- Anchors one of the four M16 bolts that clamp a 245 kg motor to its two rails, and keeps the bolt from turning while its nut is tightened from above.
- The rail is a channel with its web on top, 5 thick. Between its flanges it is 90 wide.
- The bolt comes up through a slot 18 wide in the middle of the web. Its head, 10 high, is underneath and can't be reached with a spanner.
- The bolt slides 35 each way along the slot when the belts are tensioned. At one end, a block leaves 31 of height under the web.
- The belts pull the motor with 3.5 kN.
- Each machine takes four: 1,200 a year.

The rail's flanges can do the spanner's job if the plate is too long across its corners to turn between them. At 82 x 50 its diagonal is 96, against 90 of room. It slides freely with 4 each side, and jams after turning about 11°.

The bolt is screwed home with thread locker in a tapped M16 hole, so plate and bolt go in as one piece. The bolt's head then bears on the plate from below, and the thread doesn't carry the clamping force. The plate spreads that force over the web on both sides of the slot.

It is 12 mm S235, laser-cut, drilled and tapped. With the bolt's head it takes 22 of the 31 available over the block.

The part in build123d (millimetres):

```python
"""Bolt plate. A motor bolt is screwed home in it; between the rail's flanges it keeps the bolt from turning with its nut."""

from build123d import *

UP = (Align.CENTER, Align.CENTER, Align.MIN)
MOTOR_BOLT_D = 16
BOLT_PLATE_L, BOLT_PLATE_W, BOLT_PLATE_T = 50, 82, 12
length = BOLT_PLATE_L
width = BOLT_PLATE_W
thickness = BOLT_PLATE_T
holes = [(0, 0)]
d = MOTOR_BOLT_D

with BuildPart() as part:
    Box(length, width, thickness, align=UP)
    if holes:
        with Locations(*holes):
            Hole(d / 2)

result = part.part
```
